This vessel holds the liquid that an ultrasonic atomiser turns into fog. Places are x/y in mm from its axis, x forward.

- It hangs in a 222 mm hole of a shelf, clamped under a lid 258 across by six M4 screws at radius 123.5, the first at 42°.
- The lid's foam ring seals between radius 111 and 120.
- The atomiser, 140 × 70 × 33 with 10 mm corners, stands about -22/8 on two rubber washers, which hold it 1.7 off the floor and seal its screw holes. It has M5 threads 100 apart, reached from below.
- An overflow pipe, 16 across, passes the floor at 0/-72 and is welded to it. It keeps the liquid 72 deep, and its fitting needs 39 below the floor.
- Leave at least 60 above the liquid for fog.
- A tank lid lies 201 below the shelf's top.
- Hypochlorous solution, about 2.9 kg with the atomiser; wiped out by hand.
- 120 a year.

A round vessel with a flange can be spun from one disc, with no seam to leak or corrode except the overflow pipe's weld. At 120 a year the spinning form is a modest cost. Hypochlorous solution pits common stainless, so I take 316, 1 mm thick, pickled and passivated after the pipe is welded in. It resists longer, but in time the solution can pit it too, soonest at the weld and under the washers. So take the atomiser out whenever the pot is wiped out, look for pits there too, and replace a pitted pot.

The inside radius is 105 mm. The atomiser's furthest corner reaches 98 mm from the axis, so it goes in with about 7 mm to spare.

The pot is 145 mm deep from the flange. With liquid 72 mm deep, 73 mm remain for fog. Below, pot and fitting need 184 of the 201 mm.

The flange runs out to the lid's edge at 129 mm. It gives the foam ring a flat face and carries the pot on the shelf. The corner between floor and wall has a 5 mm radius inside, which spins well and wipes clean.

The holes are drilled after spinning: six of 4.5 mm in the flange, and in the floor two of 5.5 mm and one of 16 mm.

CAD program (build123d, mm):

```python
"""Mist pot."""

import math
from build123d import *

POT_R = 105
POT_DEEP = 145
POT_T = 1
POT_CORNER = 5
LID_R = 129
LID_BOLTS = 123.5
ATOMISER_AT = (-22, 8)
ATOMISER_HOLES = 100
STANDPIPE_AT = (0, -72)
STANDPIPE_D = 16
LID_SCREW_FROM = 42
CLEAR = {3: 3.4, 4: 4.5, 5: 5.5, 6: 6.6, 8: 9}
SIDES = (1, -1)
Z = Vector(0, 0, 1)


def sin(angle):
    return math.sin(math.radians(angle))


def cos(angle):
    return math.cos(math.radians(angle))


def shifted(points, by, closed=False):
    """A polyline moved to its left."""
    spots = [Vector(*p) for p in points]
    ends = spots[-1:] + spots + spots[:1] if closed else spots
    lefts = [Z.cross((b - a).normalized()) for a, b in zip(ends, ends[1:])]
    lefts = lefts if closed else [lefts[0], *lefts, lefts[-1]]
    return [tuple(p + (a + b) * (by / (1 + a.dot(b))))[:2] for p, a, b in zip(spots, lefts, lefts[1:])]


def bent(points, t, r):
    """The section of a sheet that lies left of a polyline, with the inside radius r at its bends."""
    other = shifted(points, t)
    with BuildSketch() as section:
        Polygon(*points, *other[::-1], align=None)
        for a, b, c, twin in zip(points, points[1:], points[2:], other[1:]):
            left = (Vector(*b) - Vector(*a)).cross(Vector(*c) - Vector(*b)).Z > 0
            for corner, radius in ((b, r + t * left), (twin, r + t * (not left))):
                fillet(section.vertices().sort_by_distance((*corner, 0))[0], radius)
    return section.sketch


LID_SCREWS = [(LID_BOLTS * cos(a), LID_BOLTS * sin(a)) for a in range(LID_SCREW_FROM, 360, 60)]
ATOMISER_SCREWS = [(ATOMISER_AT[0] + k * ATOMISER_HOLES / 2, ATOMISER_AT[1]) for k in SIDES]

with BuildPart() as pot:
    revolve(Plane.XZ * bent([(0, 0), (POT_R + POT_T, 0), (POT_R + POT_T, POT_DEEP), (LID_R, POT_DEEP)], POT_T, POT_CORNER), Axis.Z)
    for spots, d in ((LID_SCREWS, CLEAR[4]), (ATOMISER_SCREWS, CLEAR[5]), ([STANDPIPE_AT], STANDPIPE_D)):
        with Locations(*spots):
            Hole(d / 2)

result = pot.part
```
